- Cover for the open rear end of a lift's base, above a cross bar; 20 a year.
- Datum: the bar's top face, its front edge, and the centreline.
- The bar is aluminium, 34.9 deep and 15.9 thick, and can be tapped.
- On both sides lie steel channels. Their lips start 138 out, and their tops are 14.7 above the bar.
- Rollers stop against the bar's front edge, so nothing may stand forward of it.
- The finished end should look closed and be level with the channels' tops.
- It carries no load beyond a hand or a boot's touch, and comes off with a screwdriver or key.
- Rain and soil.

This is only a cover, so it can be thin and light: 1.52 mm 5052 aluminium, laser-cut and powder coated.

Two opposite bends give it a step. The lower flange lies on the bar and starts 1 mm behind the front edge, out of the rollers' way. The upright web stands 19 mm back. The upper flange runs from there to the bar's rear edge, with its top 14.7 mm up, level with the channels.

It is 274 mm long, which leaves 1 mm to the lips on each side for the coats and for welding errors. Two 4.5 mm holes, 100 mm either side of the middle and 9 mm behind the bar's edge, take M4 screws. There, in front of the web, the heads are open from above.

The model, in build123d:

```python
"""Base end. Closes the lift base up to the rails' tops. Its foot lies on the stop bar at z = 0, and y runs rearward from that bar's edge."""

from build123d import *

THIN = 1.52
STOUT = 2.66
CLEAR = {3: 3.4, 4: 4.5, 5: 5.5, 6: 6.6, 8: 8.2}  # holes for screws
ARM_W = 34.925
ARM_T = 15.875
TRACK_H = 40
TRACK_LIP_X = 138
BASE_END_X = TRACK_LIP_X - 1
BASE_END_STEP = 19
BASE_END_SCREW = (100, 9)
Z = Vector(0, 0, 1)
SIDES = (1, -1)


def outline(*points):
    """A polygon; a third number rounds that corner."""
    with BuildSketch() as sketch:
        with BuildLine():
            Polyline(*[p[:2] for p in points], close=True)
        make_face()
        for p in points:
            if len(p) > 2:
                fillet(sketch.vertices().sort_by_distance((p[0], p[1], 0))[0], p[2])
    face = sketch.face()
    return face if face.normal_at().Z > 0 else -face


def folded(t, *points):
    """Section of folded sheet: the metal lies to the left of the line through the points."""
    ways = [(Vector(b) - Vector(a)).normalized() for a, b in zip(points, points[1:])]
    line, back = [], []
    for p, before, after in zip(points, ways[:1] + ways, ways + ways[-1:]):
        q = Vector(p) + Z.cross(before + after) * (t / (1 + before.dot(after)))
        turn = before.cross(after).Z
        radii = [(), ()] if abs(turn) < 1e-9 else [(2 * t,), (t,)] if turn > 0 else [(t,), (2 * t,)]
        line.append((*p, *radii[0]))
        back.append((q.X, q.Y, *radii[1]))
    return outline(*line, *reversed(back))


BASE_END_SCREWS = [(s * BASE_END_SCREW[0], BASE_END_SCREW[1]) for s in SIDES]

under = TRACK_H / 2 + STOUT - ARM_T / 2 - THIN
with BuildPart() as end:
    extrude(Plane.YZ * folded(THIN, (1, 0), (BASE_END_STEP, 0), (BASE_END_STEP, under), (ARM_W, under)), BASE_END_X, both=True)
    with Locations(*BASE_END_SCREWS):
        Hole(CLEAR[4] / 2)

result = end.part
```
